- Outer tread of a robot's track, for stairs, grass and wet floors.
- It lies on an endless corded belt, 80 mm wide and 2 mm thick, which takes all the tension. The belt runs round three 250 mm tyres in line, the outer two 635 mm apart.
- Sixteen metal straps, evenly spaced, lie across the outside of the tread. Each is 18 mm wide and 4 mm thick, on two 4 mm rivets 29 mm either side of the middle.
- The rivets' length allows 6 mm for tread and belt together.
- It has to catch a stair edge that lies 175 mm above the floor, which is 34 mm above the wheels' axles when the cleats are 10 mm high.
- Drive: up to 710 N a track, at times all on one stair edge.
- 120 a year.

As the corded belt takes the pull, the tread can be plain natural rubber, chosen for grip and tearing strength. It is moulded and then cemented to the belt; the rivets pass through both. Its base is just under 4 mm thick, which makes 6 with belt and cement.

There are 32 cleats at 64 mm pitch, two for each strap, so every strap lies in a gap between cleats. A gap is about 31 mm wide at the base and the strap 18. The cleats are 20 mm high and stand 16 mm above the straps, so rubber meets the floor before metal does.

The first step sets that height. With cleats of 10 mm the axles run 141 mm above the floor, and an edge 34 mm above them belongs to a step of 175. There the cleats' tip circle, 141 mm in radius, has receded 4 mm; on a step with an upright face the next cleat down touches first, and the upper one passes the edge 3 mm short, with only the tyre's give to make that up. Cleats of 20 mm raise the axles by 10, so the same edge lies 24 mm above them. The upper cleat then reaches 149.4 mm ahead of the axle and the next one down 147.6, so it hooks the edge by about 2 mm even on a hard tyre. Each cleat tapers from about 33 mm at its root to 20 at the tip. If one takes the whole 710 N, the shear at its root is 710 / (80 × 33) = 0.27 MPa. Caught at the very tip, it also bends, with 710 × 20 / (80 × 33² / 6) = 1.0 MPa at the root; a good natural rubber bears 15 or more.

The part in build123d (millimetres):

```python
"""Track."""

import math
from build123d import *

def both(size, middle=0):
    return (middle - size, middle + size)


TYRE_D = 250
TRACK_W = 80
BELT_T = 6
CARCASS_T, CEMENT = 2, 0.05  # the moulded tread is cemented on a corded belt
CLEATS, CLEAT_H, CLEAT_ROOT, CLEAT_TIP = 32, 20, 32, 20  # cleats 10 high would pass the first step's edge
RIVET_Y = 29
AXLE_PITCH = 317.5
TOP = (0, 0, 1)
FRONT = (1, 0, 0)
LEFT = (0, 1, 0)
CUT = Mode.SUBTRACT


def outline(corners):
    """A sketch through corners (u, v) or (u, v, radius)."""
    points, turns = [Vector(*c[:2]) for c in corners], []
    for k, (point, corner) in enumerate(zip(points, corners)):
        a, b = (points[k - 1] - point).normalized(), (points[(k + 1) % len(points)] - point).normalized()
        radius, half = corner[2] if len(corner) > 2 else 0, math.radians(a.get_angle(b)) / 2
        leg = radius / math.tan(half)
        crown = point + (a + b).normalized() * (radius / math.sin(half) - radius) if radius else None
        turns.append((point + a * leg, crown, point + b * leg))
    edges = []
    for k, (start, crown, end) in enumerate(turns):
        if (start - turns[k - 1][2]).length > 1e-6:
            edges.append(Edge.make_line(turns[k - 1][2], start))
        if crown is not None:
            edges.append(Edge.make_three_point_arc(start, crown, end))
    return Face(Wire(edges))


def oblong(us, vs, radius=0):
    return [(us[0], vs[0], radius), (us[1], vs[0], radius), (us[1], vs[1], radius), (us[0], vs[1], radius)]


def symmetric(half):
    """Corners, followed by their mirror image in u."""
    return half + [(-c[0], *c[1:]) for c in reversed(half) if c[0]]


def prism(axis, span, corners, mode=Mode.ADD):
    """Extrudes an outline along "x", "y" or "z" over span."""
    low, high = sorted(span)
    plane, way = {"x": (Plane.YZ.offset(low), FRONT), "y": (Plane.XZ.offset(-low), LEFT), "z": (Plane.XY.offset(low), TOP)}[axis]
    extrude(plane * outline(corners), high - low, dir=way, mode=mode)


def spun(places, corners, mode=Mode.ADD):
    """Revolves an outline (radius, height) about each place's z."""
    with BuildPart() as tool:
        revolve(Plane.XZ * outline(corners), Axis.Z)
    with Locations(*places):
        add(tool.part, mode=mode)


def drill(places, d, depth):
    spun(places, oblong((0, d / 2), (-depth, 0)), CUT)


def round_loop(length, radius, share):
    """The place so far round two wheels that stand length apart on x: z points outward, y across."""
    run = share % 0.5 * 2 * (length + math.pi * radius)
    turn = math.degrees(max(run - length, 0) / radius)
    return Rot(0, 180 * (share % 1 >= 0.5), 0) * Pos(min(run, length) - length / 2, 0, 0) * Rot(0, turn, 0) * Pos(0, 0, radius)


def track_places(count, first):
    return [round_loop(2 * AXLE_PITCH, TYRE_D / 2, k / count + first / CLEATS) for k in range(count)]


CLEAT_PLACES = track_places(CLEATS, 0.5)
TAB_PLACES = track_places(CLEATS // 2, 1)
RIVET_PLACES = [place * Pos(0, y, BELT_T) for place in TAB_PLACES for y in both(RIVET_Y)]


def belt(t, mode=Mode.ADD):
    """A band that lies on the three tyres."""
    with BuildPart() as band:
        with BuildSketch(Plane.XZ):
            SlotCenterToCenter(2 * AXLE_PITCH, TYRE_D + 2 * t)
            SlotCenterToCenter(2 * AXLE_PITCH, TYRE_D, mode=CUT)
        extrude(amount=TRACK_W / 2, both=True)
    add(band.part, mode=mode)


def track_blank():
    with BuildPart() as cleat:
        prism("y", both(TRACK_W / 2), symmetric([(CLEAT_ROOT / 2 + 1.5, BELT_T / 2), (CLEAT_TIP / 2, BELT_T + CLEAT_H)]))
    with BuildPart() as part:
        belt(BELT_T)
        with Locations(*CLEAT_PLACES):
            add(cleat.part)
    return part.part


with BuildPart() as part:
    add(track_blank())
    belt(CARCASS_T + CEMENT, CUT)
    drill(RIVET_PLACES, 4.1, BELT_T + 1)

result = part.part
```
